Design the roof of a quadcopter body. It closes the frame into a box and carries the battery, up to 800 g, which loads it with 45 N in a climb.

From the middle of the body, x forward, it rests on eight 6 mm posts with M3 threads at (±35.6, ±9.9), (69.4, ±15.25) and (-86.3, ±9.9). The battery is strapped on top behind x = 28, so nothing may stick up there. Its lead has to get through to the boards below. A soft camera base covers the front; four 90° cones under it, 6.2 mm across and 1.2 mm high, sit in the mouths of the four screw holes there.

Two upright plates, 2.5 mm thick, stand beneath at y = ±10.9. Each has a tab 1 mm high, 8 mm long at its root and centred on x = 69, that must be held sideways, and a horn whose rear face is at x = 77.7. A video aerial rises on the centre line at the tail. Keep the mass down; 10,000 a year.

Light, flat and stiff between its posts: that points to 2.5 mm carbon-epoxy sheet, routed.

All eight holes are countersunk at 90° to 6.2 mm, so flat-head screws in the four rear ones lie flush under the battery. Between the middle posts the plate narrows to about 26 mm, with shoulders of about 32 mm at each end that keep a strap from sliding off. Triangular windows turn this part into a truss. Behind it, a window about 28 mm long passes the battery lead.

Two blind grooves in the underside, 2.6 mm wide and 1.2 mm deep, hold the uprights' tabs and leave 1.3 mm of sheet above them. The plate is therefore routed face down with its grooves, then turned over for the countersinks.

At the nose it ends in two prongs at x = 77.6, 0.1 mm behind the horns, so they back the uprights in a crash. The tail is forked round the video aerial.

The part in build123d (millimetres):

```python
"""Top plate."""

import math
from build123d import *

PLATE_T = 2.5
CORNER_R = 0.8  # smallest inside corner of a plate, for a 1.5 mm router bit
M3_CLEAR = 3.2
SINK_D = 6.2  # 90 degree countersink for DIN 7991 M3
POST_AT = (35.6, 9.9)  # one of the four middle posts; the others mirror it
NOSE_AT = (69.4, 15.25)
TAIL_AT = (-86.3, 9.9)
CAMERA_GAP = 19.3  # micro FPV camera, 19 mm body
PRONG_TIP_X = 77.6
TOP_EDGE = [(-81.2, 0, 1.5), (-84.7, 5.8, 1.5), (-94.2, 7, 0.6), (-89.6, 13.2, 3), (-77.8, 15.4, 1.5), (-70.5, 10, 2), (-45.3, 12.7, 2), (-40.3, 16.3, 2),
            (-33, 15.9, 4), (-29.5, 13.1, 2), (-6.5, 13.1, 20), (-2.5, 13.6, 20), (3.5, 13.6, 20), (7.5, 13.1, 20), (28.2, 13.1, 2), (31.5, 15.8, 3), (38.6, 16.4, 3),
            (41, 15, 2), (61, 15.2, 2), (66.8, 20.4, 5), (75, 18.6, 7), (PRONG_TIP_X, 13, 4), (PRONG_TIP_X, 9, 0.8), (71.6, 6.8, 7), (68.8, 0, 9)]
TRUSS_X = 0.5  # the truss is symmetric about this cross bar
TRUSS_WINDOWS = [
    [(1.9, 1.6, CORNER_R), (11.8, 1.6, CORNER_R), (1.9, 10.2, CORNER_R)],
    [(6, 9.6, CORNER_R), (15.5, 1.4, CORNER_R), (24.8, 9.6, CORNER_R)],
    [(19.2, 1.6, CORNER_R), (37.2, 1.6, CORNER_R), (28.5, 9.7, CORNER_R)],
]
LEAD_WINDOW = [(-67.7, 0, 1.5), (-65, 4.1, 1.5), (-45, 6.3, 1.5), (-39, 0, 1.5)]
STRAP_WINDOW = [(40.8, 0, 6), (42.8, 7.4, 1.2), (45.8, 7.4, 1.2)]
CAMERA_WINDOW = [(56.6, 6.8, CORNER_R), (61.7, 1.6, 1.5), (66.2, 2.7, 1.5), (68.9, 7.4, CORNER_R), (58.6, 8.5, 1)]
GILL_AT, GILL_PITCH, GILL_COUNT = (47.8, 12), 6.3, 3
GILL_L, GILL_W, GILL_ANGLE = 3.8, 2, 60
AERIAL_X, AERIAL_D = -75.1, 7.5
AERIAL_SLOT_Y, AERIAL_SLOT_L, AERIAL_SLOT_W = 6.4, 2.9, 2
SIDE_Y = (CAMERA_GAP + PLATE_T) / 2
TAB_PLAY = 0.1
TOP_TAB_X = 69
GROOVE_L, GROOVE_DEPTH = 10.5, 1.2


def flipped(corners, sx=1, sy=1):
    return [(sx * x, sy * y, r) for x, y, r in corners]


def whole(half):
    """Both sides of an outline that is symmetric about the X axis."""
    return half + [c for c in flipped(half, sy=-1)[::-1] if c[1]]


def outline(corners):
    """A polygon with rounded corners, as lines and tangent arcs."""
    if sum(a[0] * b[1] - a[1] * b[0] for a, b in zip(corners, corners[1:] + corners[:1])) < 0:
        corners = corners[::-1]
    points, edges, ends = [Vector(x, y) for x, y, _ in corners], [], []
    for before, at, after, (*_, radius) in zip(points[-1:] + points, points, points[1:] + points[:1], corners):
        back, on = (before - at).normalized(), (after - at).normalized()
        run = radius / math.tan(math.radians(back.get_angle(on)) / 2)
        ends.append((at + back * run, at + on * run))
        if radius:
            edges.append(Edge.make_tangent_arc(at + back * run, -back, at + on * run))
    edges += [Edge.make_line(a[1], b[0]) for a, b in zip(ends, ends[1:] + ends[:1])]
    face = Face(Wire(edges))
    return face if face.normal_at().Z > 0 else -face


def pair(at):
    return [(at[0], at[1]), (at[0], -at[1])]


def four(at):
    return pair(at) + pair((-at[0], at[1]))


def tab_grooves():
    """Two blind grooves that hold the side plates' upper tabs sideways."""
    with BuildSketch() as sketch:
        with Locations(pair((TOP_TAB_X, SIDE_Y))):
            RectangleRounded(GROOVE_L, PLATE_T + TAB_PLAY, CORNER_R)
    return sketch.sketch


with BuildPart() as plate:
    with BuildSketch():
        add(outline(whole(TOP_EDGE)))
        with Locations((TRUSS_X, 0)):
            add([outline(flipped(window, end, side)) for window in TRUSS_WINDOWS for end in (1, -1) for side in (1, -1)], mode=Mode.SUBTRACT)
        for side in (1, -1):
            add(outline(flipped(CAMERA_WINDOW, sy=side)), mode=Mode.SUBTRACT)
            with Locations([(GILL_AT[0] + k * GILL_PITCH, side * GILL_AT[1]) for k in range(GILL_COUNT)]):
                SlotOverall(GILL_L, GILL_W, rotation=side * GILL_ANGLE, mode=Mode.SUBTRACT)
        add([outline(whole(window)) for window in (LEAD_WINDOW, STRAP_WINDOW)], mode=Mode.SUBTRACT)
        with Locations((AERIAL_X, 0)):
            Circle(AERIAL_D / 2, mode=Mode.SUBTRACT)
            with Locations(pair((0, AERIAL_SLOT_Y))):
                SlotOverall(AERIAL_SLOT_L, AERIAL_SLOT_W, mode=Mode.SUBTRACT)
    extrude(amount=PLATE_T)
    extrude(tab_grooves(), amount=GROOVE_DEPTH, mode=Mode.SUBTRACT)
    with Locations([(x, y, PLATE_T) for x, y in four(POST_AT) + pair(NOSE_AT) + pair(TAIL_AT)]):
        CounterSinkHole(M3_CLEAR / 2, SINK_D / 2, counter_sink_angle=90)

result = plate.part
```
